The bowl lines the refrigerated chamber in which a centrifuge rotor turns. It passes the heat to a cooling coil and catches condensate.

All sizes start at the rotor axis and the bench. The rotor is 211 mm across at its widest and its lowest point is at z = 137.5. The coil is bonded round the outside and has an inner radius of 114.5 mm. A rubber boot round the motor's neck grips the edge of a 68 mm hole in the floor, whose top face is at z = 122. The chamber's rubber seal clips into the mouth of the housing above. It rests on a level rim with its top at z = 211 and its edge at a radius of 121 mm, and its skirt presses against the inside of the wall down to z = 203. An 8 mm drain pipe enters the floor at (85, -35) and an 8 mm temperature sensor at (-75, -35).

Users wipe the bowl with water and ethanol. It sees -11 to 40 °C. Plan for 4,000 a year.

Heat must reach the coil through and along the wall, and the shape is round with a modest depth of 89 mm. That suits spun aluminium: 3003-H14 conducts well and forms easily, and a spinning former costs far less than a set of drawing dies at 4,000 a year.

The wall is 1.5 mm thick. With the coil at 114.5 mm this leaves an inner radius of 113 mm, so the rotor has 7.5 mm of air at its side and 15.5 mm below.

The floor meets the wall in a 9 mm radius, which spinning needs and a cloth can reach. At the top the wall turns outward through 4.5 mm into the rim for the seal.

The drain and sensor holes are 8.1 mm, drilled after spinning. Black anodising protects the surface from water and wiping. The floor is flat, so the last film of water does not run to the drain and has to be wiped out.

The model, in FreeCAD:

```python
"""Bowl."""

import math

import FreeCAD as App
import Part
from FreeCAD import Vector

DRAIN = (85, -35)
PROBE = (-75, -35)
BOWL_R, BOWL_T, BOWL_FLOOR, BOWL_TOP, BOWL_HOLE = 113, 1.5, 122, 211, 34
Z = Vector(0, 0, 1)


def outline(points):
    """A closed face on XZ through (x, z) or (x, z, corner radius).

    Rounded corners are square, and the first point is sharp.
    """
    corners = [Vector(p[0], 0, p[1]) for p in points]
    edges = []
    last = corners[0]
    for i in range(1, len(points)):
        corner = corners[i]
        start = end = corner
        if len(points[i]) == 3:
            radius = points[i][2]
            back = (corners[i - 1] - corner).normalize() * radius
            ahead = (corners[(i + 1) % len(corners)] - corner).normalize() * radius
            start, end = corner + back, corner + ahead
            middle = corner + (back + ahead) * (1 - math.sqrt(0.5))
        edges.append(Part.LineSegment(last, start).toShape())
        if len(points[i]) == 3:
            edges.append(Part.Arc(start, middle, end).toShape())
        last = end
    edges.append(Part.LineSegment(last, corners[0]).toShape())
    return Part.Face(Part.Wire(edges))


def revolved(points):
    return outline(points).revolve(Vector(0, 0, 0), Z, 360)


def rods(places, d, length):
    """Upright cylinders."""
    return [Part.makeCylinder(d / 2, length, Vector(*p), Z) for p in places]


def level(points, z):
    return [(x, y, z) for x, y in points]


BOWL = [(BOWL_HOLE, BOWL_FLOOR), (BOWL_R, BOWL_FLOOR, 9), (BOWL_R, BOWL_TOP, 4.5), (121, BOWL_TOP)]

r, low, high = BOWL_R + BOWL_T, BOWL_FLOOR - BOWL_T, BOWL_TOP - BOWL_T
bowl = revolved([*BOWL, (121, high), (r, high, 3), (r, low, 10.5), (BOWL_HOLE, low)])
for rod in rods(level([DRAIN, PROBE], low), 8.1, BOWL_T):
    bowl = bowl.cut(rod)

result = bowl
Part.show(result)
```
